A spring-loaded cam in a 10 kV switch is held closed by a lever with a roller, which lets go when the lever turns by 5.5 degrees. The lever is pinned to a 20 mm shaft by a 4 x 32 mm cross pin. From the shaft's axis, seen from the front, the roller sits 100 mm to the left and 173.2 mm up. It has an M6 stud 7.5 mm long, and its load is centred 7 mm ahead of its seat. The cam pushes it with 620 N, straight toward the shaft, and it must leave a notch 18 mm deep. A hand knob with an M6 stud sits 143.2 mm above the axis. A return spring hooks on 65 mm left and 14 mm below. On half of the levers a coil's plunger presses down 42 mm to the right, at 10 mm above the axis. 400 a year, indoors.

All four connections lie in one plane, so a flat plate does for the arms: 8 mm S355, laser-cut and zinc plated. It is a 36 mm hub with four arms, each 20 mm wide.

The roller's arm is 200 mm long. At 5.5 degrees it moves the roller by 200 × sin 5.5° = 19 mm, out of the 18 mm notch. The cam's push runs along this arm, so it doesn't turn the pawl and a light spring can hold it. The load sits 11 mm off the plate's middle, which gives about 50 MPa at the tapped hole, bending included.

Roller and knob screw into M6 threads in the plate; 8 mm takes the whole 7.5 mm stud. The spring's hook has a 5 mm hole in a small tongue. The hub is reamed to 20.2 mm, together with a collar behind it. The 4 mm cross hole runs at 45 degrees, between the arms, and leaves 2 mm of plate on either side.

The plate alone is too short a hub to keep the lever straight. The roller's offset load tips it with 620 N × 11 mm = 6.8 N m, almost about the cross pin's own axis, and 0.1 mm of play all round in 8 mm of plate would let it lean by 1.4 degrees. That is about 5 mm at the roller, and the lever could bind instead of letting go. So a steel collar 30 mm across and 50 mm long is welded behind the hub, before reaming and plating. The bore is then 58 mm long; this cuts the lean to 0.2 degrees, or 0.7 mm at the roller.

The part in OpenSCAD (millimetres):

```openscad
// Trip pawl.

$fn = 96;

SWITCH_STEP = 60;
CAM_R = 70;
PAWL_EYE = [11, 5, 14];  // width, hole, reach
INTERLOCK_LIFT = 18;
NOTCH_ANGLE = 2 * SWITCH_STEP - 90;
LATCH_ROLLER_D = 16;
TRIP_PROP = 200;
PAWL_T = 8;
PAWL_W = 20;
PAWL_TAIL = 65;
TRIP_SHAFT_D = 20;
TRIP_HUB = 36;
TRIP_COLLAR = [30, 50];  // diameter and length
TRIP_PIN_D = 4;
PAWL_PIN_ANGLE = 45;
PAWL_HEEL = 42;
PLUNGER_D = 8;

function polar(radius, angle) = radius * [cos(angle), sin(angle)];

// Where the pawl's roller lies in the notch of the closed cam.
latch_roller = polar(CAM_R - INTERLOCK_LIFT + LATCH_ROLLER_D / 2, NOTCH_ANGLE);

// Square to the notch's flank, so that the cam's push doesn't turn the pawl.
pivot = latch_roller + polar(TRIP_PROP, NOTCH_ANGLE - 90);

arms = [
    polar(TRIP_PROP, NOTCH_ANGLE + 90),   // roller
    [0, -pivot[1]],                       // knob
    [-PAWL_TAIL - PAWL_EYE[0] / 2, 0],    // spring
    [PAWL_HEEL + PLUNGER_D / 2, 0]        // trip coil
];

module slot(start, end, width) {
    hull()
        for (p = [start, end])
            translate(p) circle(d = width);
}

// The tongue under a lever that takes a spring's hook.
module hook_eye(x, eye) {
    difference() {
        slot([x, 0], [x, -eye[2]], eye[0]);
        translate([x, -eye[2]]) circle(d = eye[1]);
    }
}

module blank() {
    difference() {
        union() {
            circle(d = TRIP_HUB);
            // the crotch between the roller's and the knob's arms is rounded
            offset(r = -3) offset(delta = 3)
                for (i = [0, 1]) slot([0, 0], arms[i], PAWL_W);
            for (i = [2, 3]) slot([0, 0], arms[i], PAWL_W);
            hook_eye(-PAWL_TAIL, PAWL_EYE);
        }
        for (i = [0, 1])
            translate(arms[i]) circle(d = 6);
    }
}

difference() {
    union() {
        translate([0, PAWL_T, 0])
            rotate([90, 0, 0])
                linear_extrude(height = PAWL_T) blank();

        // collar welded behind the hub, so that the roller's load can't tip the pawl
        translate([0, PAWL_T, 0])
            rotate([-90, 0, 0])
                cylinder(d = TRIP_COLLAR[0], h = TRIP_COLLAR[1]);
    }

    // bore, reamed through hub and collar together
    rotate([-90, 0, 0])
        cylinder(d = TRIP_SHAFT_D + 0.2, h = 3 * TRIP_COLLAR[1], center = true);

    // cross pin through the hub
    translate([0, PAWL_T / 2, 0])
        rotate([0, 90 - PAWL_PIN_ANGLE, 0])
            cylinder(d = TRIP_PIN_D, h = TRIP_HUB + 2, center = true);
}
```
